Two rope slings work an exoskeleton's elbow. One runs over a sheave halfway up the upper arm, and moving that sheave upward tightens both. This part holds and moves it. Datum: the arm's flat back and a fixed dowel standing out of it.

- Dowel: 8 mm, standing 8.9 mm out. It can take the thrust.
- Sheave: 28 mm across, 9 wide, on a 10 mm pin. Its axis is 31.5 mm below the dowel in mid-setting and 4.5 mm inside the arm's back.
- Window for it in the arm: 18.2 mm wide, 35 high.
- An M4 thread, 9.5 mm below the dowel, can hold the part down.
- Take-up: 5 mm, set with a hexagon key.
- Load: both rope runs pull down, 2,400 N each, when 18 kg is held overhead.
- A guard leaves 11.4 mm outside the arm's back.

The pull is 4.8 kN, so the adjustment should push on something solid. An M5 set screw in the top of the part stands on the dowel; turning it in lifts the whole fork. About 9 mm of thread carries the load at roughly 45 MPa.

The body is a 10 mm plate on the arm's back, with a nose that reaches through the window to the sheave's axis. Slots for dowel and hold-down screw allow the 5 mm of travel. That screw is needed: the ropes pull 9.5 mm off the plate's middle and tip its foot off the arm. At the lowest setting the screw sits 23 mm below the plate's top edge and holds it with 2 kN, which an M4 of class 8.8 bears. It must be tight before the arm is loaded.

The sheave runs in a 9.5 mm gap between two cheeks of 4.25 mm. Its axis lies 9.5 mm off their middle, so they bend: 46 N m on 142 mm³ is 320 MPa, plus 56 from the pull. 7075 aluminium, which yields near 500 MPa, would bear that once.

After enough lifts, though, it would be likely to crack. Each one overhead brings the 376 MPa back, a swing of 188 either way about the mean, and 7075 endures only about 160 even without a notch. So the fork is milled from 42CrMo4, quenched and tempered beforehand to a strength of at least 1,100 MPa and a yield of at least 900.

The inside corner between nose and plate lies on the most stretched face. Left sharp, it could start a crack even in steel. Its radius of 1.5 mm, polished, keeps the rise in stress there to about 1.6 times: 188 × 1.6 is a swing of 300 MPa, and this steel endures roughly 380 about that mean. The reserve is modest, so jerks in this direction have to be limited by the drive. The fork weighs 60 g, where aluminium would weigh 21, and is blackened and oiled against rust.

The model, in FreeCAD:

```python
"""Tensioner. A fork of 42CrMo4 for the sheave, drawn in mid-setting. Its set screw stands on the dowel, and draws both slings tight.

x runs across the arm, y out of its back and z up. The arm's back lies at y = 31, the dowel's axis at z = 14.
"""

import math
import FreeCAD as App
import Part
from FreeCAD import Vector

CLEARANCE = {2: 2.4, 2.5: 2.9, 3: 3.4, 4: 4.5, 5: 5.5, 6: 6.6, 8: 9}
PRESS = 0.02
SLIP = 0.1
UP = Vector(0, 0, 1)
OUT = Vector(1, 0, 0)
BLOCK_SCREW_Z = 14
BLOCK_BACK_Z = 4.5
RETURN_Y = 14.5
SHEAVE_R, SHEAVE_RIM, SHEAVE_W, SHEAVE_BUSH = 12, 14, 9, (10, 12, 8)
TENSIONER_W, TENSIONER_T, TENSIONER_TOP, TAKE_UP, TOP_SHEAVE_Z = 18, 10, 30, 5, -17.5
DOWEL = 8
ARM_BACK = 31
NOSE_FILLET = 1.5  # between nose and plate, where the fork is stretched most; polished


def slot(z, travel, d):
    """An upright slot through the plate, centred at height z."""
    r, low, high = d / 2, z - travel / 2, z + travel / 2
    wire = Part.Wire([
        Part.LineSegment(Vector(r, back, low), Vector(r, back, high)).toShape(),
        Part.Arc(Vector(r, back, high), Vector(0, back, high + r), Vector(-r, back, high)).toShape(),
        Part.LineSegment(Vector(-r, back, high), Vector(-r, back, low)).toShape(),
        Part.Arc(Vector(-r, back, low), Vector(0, back, low - r), Vector(r, back, low)).toShape(),
    ])
    return Part.Face(wire).extrude(Vector(0, -back, 0))


def drill(d, depth, place, way):
    """A hole that starts at place and runs against way."""
    return Part.makeCylinder(d / 2, depth, place, -way)


TOP_SHEAVE = Vector(0, RETURN_Y + SHEAVE_R, TOP_SHEAVE_Z)
JACK_SCREW = Vector(0, ARM_BACK + TENSIONER_T / 2, BLOCK_SCREW_Z + DOWEL / 2)

y, z, back, eye = TOP_SHEAVE.y, TOP_SHEAVE.z, ARM_BACK + TENSIONER_T, SHEAVE_BUSH[0] / 2 + 4

# side profile, from the end of the nose fillet round to its start
side = -TENSIONER_W / 2
fillet_start = Vector(side, ARM_BACK, z + eye + NOSE_FILLET)
fillet_end = Vector(side, ARM_BACK - NOSE_FILLET, z + eye)
fillet_middle = Vector(
    side,
    ARM_BACK - NOSE_FILLET + NOSE_FILLET * math.sqrt(0.5),
    z + eye + NOSE_FILLET - NOSE_FILLET * math.sqrt(0.5),
)
outline = Part.makePolygon([
    fillet_end,
    Vector(side, y - eye + 1, z + eye),
    Vector(side, y - eye + 1, z - eye),
    Vector(side, back, z - eye),
    Vector(side, back, TENSIONER_TOP),
    Vector(side, ARM_BACK, TENSIONER_TOP),
    fillet_start,
])
nose_arc = Part.Arc(fillet_start, fillet_middle, fillet_end).toShape()
fork = Part.Face(Part.Wire(outline.Edges + [nose_arc])).extrude(Vector(TENSIONER_W, 0, 0))

# room for the sheave
low, high = z - 2 * eye, z + SHEAVE_RIM + 2
gap = Part.makeBox(SHEAVE_W + 0.5, back, high - low, Vector(-SHEAVE_W / 2 - 0.25, 0, low))
gap = gap.makeFillet(2.2, [e for e in gap.Edges if e.BoundBox.YLength > 1])

fork = fork.cut(gap)
fork = fork.cut(slot(BLOCK_SCREW_Z, TAKE_UP, DOWEL + 2 * SLIP))
fork = fork.cut(slot(BLOCK_BACK_Z + 1, TAKE_UP + 2, CLEARANCE[4]))
fork = fork.cut(drill(SHEAVE_BUSH[0] - PRESS, TENSIONER_W, TOP_SHEAVE + OUT * (TENSIONER_W / 2), OUT))
fork = fork.cut(drill(5, TENSIONER_TOP - BLOCK_SCREW_Z - 2, Vector(0, JACK_SCREW.y, TENSIONER_TOP), UP))

result = fork.removeSplitter()
Part.show(result)
```
